A round robot base has a flat printed cover whose ten screw heads should disappear under a glossy trim. Measure from the base's centre, y rearward, and upward from the cover's face.

- The cover is flat out to radius 153. The screws' recesses lie between radii 139 and 150.
- Inside the trim lies a handle ring, 252 across and 2 mm thick.
- Two tower feet, 22 across, stand on that ring at (±81, 88) and overhang the trim, 2 mm up.
- A bumper lip slides over the front edge, also 2 mm up.
- A 12 mm shank on the bumper passes down through the trim at (0, −154) and moves 4 mm rearward.
- The cover has bosses for 2.9 mm screws at (±130, 48) and (0, 139).
- Five a year, for indoor use, with no load.

A flat ring with a few holes suits laser cutting, and acrylic gives the gloss without a finishing step.

Thickness comes from what passes above. The tower feet and the bumper's lip both run 2 mm over the cover, so a 1.5 mm sheet leaves 0.5 mm under each. The outside is 302 mm, which covers every screw recess and stays on the flat. The inside is 252.6 mm, a 0.3 mm gap round the handle ring.

The moving shank needs a bite out of the front edge. A 16 mm circle centred at y −151 leaves 1 mm behind the shank at the end of its travel. Three 3.3 mm holes take the screws. Once the tower and bumper are off, lifting the plate gives access to the cover's own screws.

CAD program (build123d, mm):

```python
"""Face plate."""

from build123d import *

CUT = Mode.SUBTRACT
LEFT, RIGHT = 1, -1
SIDES = (LEFT, RIGHT)


def pairs(*spots):
    """Each spot on the left, then its twin on the right."""
    return [(side * x, y) for x, y in spots for side in SIDES]


CLEAR = 3.3
FACE_PLATE_R = 151
HANDLE_R = (106, 126)
PLATE_GAP = 0.3
FACE_T = 1.5
FACE_SCREWS = pairs((130, 48)) + [(0, 139)]
BUMPER_TRAVEL = 4
KNOB_Y = -154
KNOB_SHANK = 12

with BuildPart() as plate:
    with BuildSketch():
        Circle(FACE_PLATE_R)
        Circle(HANDLE_R[1] + PLATE_GAP, mode=CUT)
        with Locations((0, KNOB_Y + BUMPER_TRAVEL - 1)):
            Circle(KNOB_SHANK / 2 + 2, mode=CUT)
        with Locations(*FACE_SCREWS):
            Circle(CLEAR / 2, mode=CUT)
    extrude(amount=FACE_T)

result = plate.part
```
